- Takes the drive from a small brushless motor to the first wheel of a servo's gear train. Datum: the motor's mounting face.
- Motor shaft: 2 mm, with a flat 0.75 mm from its axis between 2.65 and 7 mm above the datum. Its lower end slopes out at 45°, as a cone about the shaft's axis, from full depth at 2.9 mm to nothing at 2.65 mm. Below that it is round.
- Wheel: 67 teeth, module 0.3, 20°, profile shift −0.4, hardened steel; centres 12 mm apart; its teeth lie from 4 to 7 mm.
- Another wheel passes at 7.4 mm.
- 0.133 N m at stall, in both directions; 8,200 rpm; greased.
- One per servo, 500 a year.

The centre distance fixes the count: 2 × 12 / 0.3 − 67 = 13 teeth. So few would be undercut, so they get a shift of +0.4, which cancels the wheel's and keeps the centres at 12 mm.

Stall puts 0.133 / 0.00195 = 68 N on the teeth. They run against a hardened wheel and turn five times as often, so the pinion is 16MnCr5, turned, broached, hobbed and case hardened.

Under the tooth roots the rim is less than 0.7 mm thick. A press fit would load that thin, hard ring, so the bore has 0.04 mm of play. The flat drives, and retaining compound fills the gap and holds the pinion in place.

The pinion is 4.5 mm long although the wheel is only 3 mm wide; the rest gives the compound more length. A 45° countersink at the foot stops on the sloping end of the flat, which sets the foot 2.5 mm above the datum and the top level with the wheel's, at 7 mm.

The part in CadQuery (millimetres):

```python
"""Motor pinion. The flat drives it and retaining compound holds it, so that its thin hard rim bears no press.

Origin in the middle of its foot, 2.5 mm above the motor's mounting face; Z points away from the motor.
"""

import math
import cadquery as cq


class Gear:
    """Involute spur teeth; shift in modules, backlash in mm off the tooth."""

    def __init__(self, module, teeth, shift, backlash):
        self.module = module
        self.teeth = teeth
        self.shift = shift
        self.backlash = backlash

    @property
    def pitch_r(self):
        return self.module * self.teeth / 2

    @property
    def tip_r(self):
        return self.pitch_r + self.module * (1 + self.shift)

    @property
    def root_r(self):
        return self.pitch_r - self.module * (1.25 - self.shift)


PRESSURE_ANGLE = 20
MOTOR_PINION = Gear(0.3, 13, 0.4, 0.02)
LAND_CHAMFER = 0.15
MOTOR_SHAFT_D = 2
MOTOR_FLAT = 0.75
MOTOR_PINION_L = 4.5
GLUE_GAP = 0.04


def polar(r, angle):
    return r * math.cos(angle), r * math.sin(angle)


def flank_angle(gear, r):
    """Half the angle that a tooth takes up at radius r."""
    involute = lambda a: math.tan(a) - a
    alpha = math.radians(PRESSURE_ANGLE)
    thickness = gear.module * (math.pi / 2 + 2 * gear.shift * math.tan(alpha)) - gear.backlash
    return thickness / (2 * gear.pitch_r) + involute(alpha) - involute(math.acos(min(1, gear.pitch_r * math.cos(alpha) / r)))


def tooth_outline(gear):
    """All teeth, the first on +X, between the gear's root and tip radii."""
    root_r, tip_r, pitch = gear.root_r, gear.tip_r, 2 * math.pi / gear.teeth
    foot_r = gear.pitch_r * math.cos(math.radians(PRESSURE_ANGLE))
    mid_r = 0.6 * foot_r + 0.4 * tip_r
    foot, mid, tip = (flank_angle(gear, r) for r in (foot_r, mid_r, tip_r))
    outline = cq.Workplane("XY").moveTo(*polar(root_r, -foot))
    for k in range(gear.teeth):
        a = k * pitch
        outline = (
            outline
            .lineTo(*polar(foot_r, a - foot))
            .threePointArc(polar(mid_r, a - mid), polar(tip_r, a - tip))
            .threePointArc(polar(tip_r, a), polar(tip_r, a + tip))
            .threePointArc(polar(mid_r, a + mid), polar(foot_r, a + foot))
            .lineTo(*polar(root_r, a + foot))
            .threePointArc(polar(root_r, a + pitch / 2), polar(root_r, a + pitch - foot))
        )
    return outline.close()


def motor_shaft_outline(play=0):
    r, flat = (MOTOR_SHAFT_D + play) / 2, MOTOR_FLAT + play / 2
    half_chord = math.sqrt(r**2 - flat**2)
    return (
        cq.Workplane("XY")
        .moveTo(flat, half_chord)
        .threePointArc((-r, 0), (flat, -half_chord))
        .close()
    )


lead_in_r = MOTOR_SHAFT_D / 2 + LAND_CHAMFER
lead_in = (
    cq.Workplane("XZ")
    .polyline([(0, 0), (lead_in_r, 0), (MOTOR_FLAT, lead_in_r - MOTOR_FLAT), (0, lead_in_r - MOTOR_FLAT)])
    .close()
    .revolve(360, (0, 0, 0), (0, 1, 0))
)

result = (
    tooth_outline(MOTOR_PINION).extrude(MOTOR_PINION_L)
    .cut(motor_shaft_outline(GLUE_GAP).extrude(MOTOR_PINION_L))
    .cut(lead_in)
)
```
